A lift cylinder presses down on this seat with 28 kN at every lift, and with 34 kN at most. The seat stands out from the rear face of an upright mast plate, which reaches from 100 to 330 mm above the floor. The cylinder's foot is 70 mm in diameter, its axis is 80 mm behind that face, its underside is at 135 mm, and one M12 screw holds it from below. Two upright ribs, 12 mm thick and 66 mm either side of the axis, stand on the seat and reach 100 mm out. When the carriage is down, chain nuts 28 mm across sink to 128 mm height, 80 mm either side and 135 mm out; a cross bar stops 160 mm out. The series is 60 a year.

The seat is a cantilever with the load 80 mm out. Alone, a root 280 mm wide and 25 mm thick would see 28 kN x 80 mm / 29,200 mm³ = 77 MPa at each lift. That is more than I want in a fillet weld that is cycled all day, so the ribs take the bending, and the plate mainly spreads the foot's load to them.

The chain nuts decide the outline. They sink below the seat's upper face, so a full-width plate would be struck. It tapers from 280 mm at the root to 100 mm at the end, 135 mm out, which leaves about 11 mm to the nuts and still carries the ribs over their whole length.

It is laser-cut from 25 mm S355, with 20 mm corner radii and one drilled 13.5 mm hole for the screw.

The part in build123d (millimetres):

```python
"""Cylinder bed. Its origin lies on the cylinder's axis, in the seat's underside, 110 mm above the floor; the mast plate's rear face is at y = -80."""

from build123d import *

HEAVY = 15
THICK = 25
CLEAR = {3: 3.4, 4: 4.5, 5: 5.5, 6: 6.6, 8: 9, 10: 11, 12: 13.5, 16: 17.5, 22: 22.5}  # ISO 273; 22: IEC 60947-5-1 panel hole
POST_D = 80
FRAME_Y = 715
BULKHEAD_Y = FRAME_Y + POST_D
LEG_Y = BULKHEAD_Y + HEAVY
TIE_BACK = LEG_Y + HEAVY
RAM_Y = 905
CUT = Mode.SUBTRACT


def outline(*corners):
    """A polygon; a third number rounds that corner."""
    with BuildSketch() as sketch:
        Polygon(*[c[:2] for c in corners], align=None)
        for c in corners:
            if len(c) > 2:
                fillet(sketch.vertices().sort_by_distance((c[0], c[1], 0))[0], c[2])
    return sketch.sketch


def holes(points, d):
    """Round holes in the sketch that is being drawn."""
    with Locations(*points):
        Circle(d / 2, mode=CUT)


root = TIE_BACK - RAM_Y
with BuildPart() as bed:
    with BuildSketch():
        add(outline((-140, root), (140, root), (50, 55, 20), (-50, 55, 20)))
        holes([(0, 0)], CLEAR[12])
    extrude(amount=THICK)

result = bed.part
```
